In a hand-cranked wax mill the upper roller's bearing block slides in a slot that is open at the top. This part closes the slot and takes the roller's upward push through an adjusting screw. Datum: the upright's flat top, at the slot's centre.
- The top is 110 mm long and 24 mm wide; the slot across it is 50 mm wide.
- Two M8 bolts, 30 mm long, enter the upright 42 mm either side of centre and need 15 mm of thread there.
- An M8 adjusting screw, 40 mm long, stands upright at the centre. It must reach 4 mm below the datum, and its lock nut needs a flat seat.
- The block's flat top stops against the underside when the roller is fully raised.
- Upward load on the screw: 2.3 kN.
- Splashed with soapy water; 2,000 a year.

A short beam on two bolts is all that's needed, and sand-cast iron gives its stepped shape directly. The underside is one flat face, which seats on the upright and stops the block.

The bolts are 84 mm apart, so the bending moment is 2300 x 84 / 4 = 48 N m. At the middle the beam is 25 mm high and 25 wide, less the 8 mm screw hole: 48,300 / (17 x 25² / 6) = 27 MPa, low for iron. The full height also gives the adjusting screw 25 mm of thread.

Toward the ends the moment falls, so the crown slopes to 22 mm and then steps down to 15 mm lands. Those leave the 30 mm bolts their 15 mm in the upright. A 24 mm flat on the crown seats the lock nut. The sides have 1° of draft, and the bolt holes are 9 mm.

CAD program (CadQuery, mm):

```python
"""Cap."""

import cadquery as cq

DRAFT = 1
UPRIGHT_W = 110
EDGE_R = 2
CAP_T, CAP_LAND, CAP_STEP, CAP_H, CROWN_W, PAD_W = 25, 15, 22, 25, 62, 24
BOLT_Y = 42


def mirrored(half):
    """A closed outline from its right half."""
    return [*half, *[(-u, v) for u, v in reversed(half)]]


def cap_casting():
    """A stepped bridge."""
    footprint = cq.Sketch().rect(CAP_T, UPRIGHT_W).vertices().fillet(EDGE_R)
    profile = (
        cq.Workplane("YZ")
        .polyline(mirrored([
            (UPRIGHT_W, -CAP_H),
            (UPRIGHT_W, CAP_LAND),
            (CROWN_W / 2, CAP_LAND),
            (CROWN_W / 2, CAP_STEP),
            (PAD_W / 2, CAP_H),
        ]))
        .close()
        .extrude(CAP_T, both=True)
    )
    return cq.Workplane("XY").placeSketch(footprint).extrude(CAP_H, taper=DRAFT).intersect(profile)


result = (
    cap_casting()
    .faces(">Z")
    .workplane(origin=(0, 0, 0))
    .hole(8)  # M8
    .pushPoints([(0, -BOLT_Y), (0, BOLT_Y)])
    .hole(9)
)
```
